Needed: 50,000 a year of a link that carries the motion of a pool cleaner's front panel to a second rod inside the shell. Forces stay below 1 N. All distances run inward from the panel's pin, or from the link's centreline, mm.

- Panel: 3 mm pin across a fork 7 wide. The pin moves 4.5 each way lengthwise and up to 1.7 vertically.
- Shell wall from 37 to 40, with a window 10.2 wide and 16.6 high, centred 1 above the line and 0.5 toward the cleaner's middle. The link is pushed in through it, and must keep it nearly closed over the whole stroke, as the pump (10 m³/h, 0.02 bar) sucks behind it.
- Second rod: flat underside 2.5 below the line, ending in a Ø7 boss centred at 70.5; one 3.5 screw comes up into it, head Ø6.6.
- The same screw head must clamp a 0.5 spring wire, bent square to R2.1, without letting it turn.
- Chlorinated water.

Everything here is geometry, not strength: a bar 8 mm high and 4 mm thick, moulded in ASA and parted in its middle plane, with a slide from below for the screw hole and the wire's groove.

The eye is 6.4 mm wide in the 7 mm fork, with a 3.2 mm hole on the 3 mm pin.

To close the window, four baffles of 1.3 mm stand at 4 mm pitch about 38.5 mm from the pin. The 2.7 mm gaps between them are narrower than the 3 mm wall, so one baffle is in the window at every point of the stroke. They are 13.2 mm high and 8.8 mm wide. That leaves 1.7 mm above and below for the vertical motion, and 0.7 mm at the sides, or 0.5 mm at the runner that joins them. About 53 of the window's 166 mm² so stays open. At 0.02 bar water enters there at 2 m/s at most, which is 0.1 l/s, or about 4% of the pump's 2.8 l/s.

At the inner end a 3 mm tongue passes under the second rod, with a 4 mm screw hole. A groove in its underside, 0.56 mm wide and 0.48 mm deep, follows the wire's bend. The wire stands just proud, so the screw head clamps it and the groove stops it turning.

CAD program (build123d, mm):

```python
"""Short rod. x runs outward from the cleaner's middle, and the panel's pin is at x = 148.5, y = 0; y is up, and z points across toward the cleaner's middle."""

import math
from build123d import *

RIB = 1.8
DRAFT = 1
CORE_DRAFT = 0.6  # ribs, bosses and bores
PLAY = 0.2
SMALL_SCREW, SCREW, BIG_SCREW = 2.9, 3.5, 4.2  # ISO 7049 tapping screws
CLEAR = {SMALL_SCREW: 3.2, SCREW: 4, BIG_SCREW: 4.8}
BOSS = {SMALL_SCREW: 6, SCREW: 7, BIG_SCREW: 8.4}
PIN_D = 3
BOTH = (1, -1)
ROD_X = 148.5
ROD_T = 4
ROD_H = 8
ROD_JOINT_X = 78
WINDOW_W = 7
LAP = -2.5
LAP_T = 3
ROD_WINDOW, BAFFLES, BAFFLE_X, BAFFLE_PITCH = (5.1, 8.3), 4, 110, 4  # half sizes of the rods' windows, and the baffles that fill them
WIRE_D = 0.5
WIRE_R = 2.1
WIRE_FOOT = 9


def taper(length, angle=DRAFT):
    return length * math.tan(math.radians(angle))


def mirrored(points):
    """A half outline and its image across the second axis."""
    return [*points, *((-p[0], *p[1:]) for p in reversed(points) if p[0])]


def outline(points, plane=Plane.XY, inset=0):
    """A polygon; a third number rounds that corner."""
    with BuildSketch(plane) as sketch:
        Polygon(*(p[:2] for p in points), align=None)
        for corner in (p for p in points if len(p) > 2):
            fillet(sketch.vertices().sort_by_distance((*corner[:2], 0))[0], corner[2])
        if inset:
            offset(amount=-inset, kind=Kind.INTERSECTION)
    return sketch.sketch


def prism(points, plane, half, inset=0):
    with BuildPart() as part:
        extrude(outline(points, plane, inset), amount=half, both=True)
    return part.part


def pin(at, way, d, length):
    return Solid.make_cylinder(d / 2, length, Plane(at, z_dir=way))


def post(tip, way, d, length, draft=CORE_DRAFT):
    """A drafted round that is d across at its tip and grows toward its root."""
    return Solid.make_cone(d / 2, d / 2 + taper(length, draft), length, Plane(tip, z_dir=way))


def rib(points, plane, t=RIB, tip=None, along=1):
    """A rib of this outline, t thick at its tip and drafted along the plane's first (0) or second (1) axis."""
    tip = max(p[along] for p in points) if tip is None else tip
    sides = [Wire.make_polygon([plane.from_local_coords((*p, s * (t / 2 + taper(abs(p[along] - tip), CORE_DRAFT)))) for p in points]) for s in BOTH]
    return Solid.make_loft(sides, ruled=True)


def at_x(x):
    """The plane across the robot at x, with y and z as its axes."""
    return Plane.YZ.offset(x)


def at_y(y):
    """The plane along the robot at y, with x and z as its axes."""
    return Plane.XZ.offset(-y)


NEAR = (0, -1, 0)


def rod_bar(eye, end):
    """A rod's bar and eye, drawn flat: x along it, y upward, z across the robot."""
    with BuildPart() as part:
        with BuildSketch():
            with Locations(((eye + end) / 2, 0)):
                SlotCenterToCenter(abs(end - eye), ROD_H)
        extrude(amount=ROD_T / 2, both=True, taper=DRAFT)
        hub = (WINDOW_W - 3 * PLAY) / 2
        add([post((eye, 0, s * hub), (0, 0, -s), ROD_H - 1.6, hub, DRAFT) for s in BOTH])
        add([post((eye, 0, 0), (0, 0, s), PIN_D + PLAY, hub) for s in BOTH], mode=Mode.SUBTRACT)
        # baffles on a runner fill the shell's window over the whole stroke, so that the pump draws from the floor
        middle, reach, high = math.copysign(BAFFLE_X, eye), (BAFFLES - 1) * BAFFLE_PITCH / 2, ROD_WINDOW[1] - 1.7
        for side in (ROD_WINDOW[0], 1 - ROD_WINDOW[0]):
            tip = side - math.copysign(0.2, side)
            baffle = [(1 + u, z) for u, z in mirrored([(high, 0), (high - 0.1, tip - math.copysign(1, side)), (high - 1.1, tip)])]
            add([rib(baffle, at_x(middle - reach + k * BAFFLE_PITCH), 1.3, tip) for k in range(BAFFLES)])
            add(rib([(middle + u, z) for u, z in mirrored([(reach + 5, 0), (reach + 1, side)])], at_y(1), 1.3, side))
    return part.part


def wire_path(reach, foot):
    """The centring spring's line about the rod's screw, in the sketch's own axes: its blade runs along y, which is z on the part, and its foot along x."""
    side = math.copysign(WIRE_R, reach)
    with BuildLine() as path:
        FilletPolyline((-WIRE_R, reach), (-WIRE_R, -side), (foot, -side), radius=WIRE_R)
    return path.wire()


with BuildPart() as part:
    add(rod_bar(ROD_X, ROD_JOINT_X + 8))
    with BuildSketch(Plane.XZ.offset(-LAP)):
        with Locations((ROD_JOINT_X + 4, 0)):
            SlotCenterToCenter(8, BOSS[SCREW] + 1)
    extrude(amount=LAP_T)
    add(prism([(ROD_JOINT_X + 4.2, LAP - 1), (ROD_JOINT_X + 4.2, 0), (ROD_JOINT_X + 9, 0), (ROD_JOINT_X + 9, LAP - 1)], Plane.XY, ROD_T / 2 - 0.1))
    add(pin((ROD_JOINT_X, LAP, 0), NEAR, CLEAR[SCREW], LAP_T), mode=Mode.SUBTRACT)
    # the groove in which the screw's head clamps the centring spring
    with BuildSketch(Plane.XZ.offset(LAP_T - LAP)):
        trace(wire_path(-WIRE_R - 4, WIRE_FOOT + 4).moved(Pos(ROD_JOINT_X, 0, 0)).edges(), WIRE_D + 0.06)
    extrude(amount=0.02 - WIRE_D, mode=Mode.SUBTRACT)

result = part.part
```
